Please design the two closed side walls of the welded box on which a robot arm stands.

From the box's vertical axis and the floor:
- the floor plate's top is at 20 mm, the top plate's underside at 390;
- the front and rear walls are 15 thick, with their inner faces 330 from the axis, and end 330 to either side of it;
- this wall's inner face is also 330 from the axis, and the top plate reaches 363 on that side.

The other plates are mild steel, welded from outside and inside. The arm tilts the box with about 12 kN m at rest and perhaps twice that when it brakes, and twists it with 10 kN m. Access openings are in the other walls. 40 a year, indoors.

This wall needs no opening, so it is a plain laser-cut rectangle of S235, 670 × 370 × 15.

The height fills the 370 between floor plate and top plate. The width is the real choice. At 670, each end overlaps the neighbouring wall's end by only 5 mm. That is enough to set the plates against each other, and leaves 10 mm of the neighbour's 15 mm edge open as a corner for the outside weld.

Strength asks little. Under 24 kN m, two walls 675 apart carry 36 kN each, or 36,000/(670 × 15) = 3.6 MPa. When the arm tilts the box along these walls, they bend on edge: even with no help from the other two, that is 24,000,000/(2 × 15 × 670²/6) = 10.7 MPa. The twist adds at most 10,000/0.675 = 14,800 N on each wall, or 1.5 MPa of shear, if the walls with the openings carry none of it. I keep the neighbours' 15 mm, so that all four walls come from one plate thickness and the box is stiff. The outer face lies at 345, inside the top plate's edge, with 18 mm left for the weld along the top.

The part in OpenSCAD (millimetres):

```openscad
// Pedestal side, drawn lying flat: x runs along its width and y up its height, both from the wall's middle; the inner face is on z = 0.

$fn = 96;

PEDESTAL_H = 410;

PLATE_T = 20;
WALL_AT = 330;
WALL_T = 15;
WALL_H = PEDESTAL_H - 2 * PLATE_T;

translate([-WALL_AT - 5, -WALL_H / 2, 0])
    cube([2 * (WALL_AT + 5), WALL_H, WALL_T]);
```
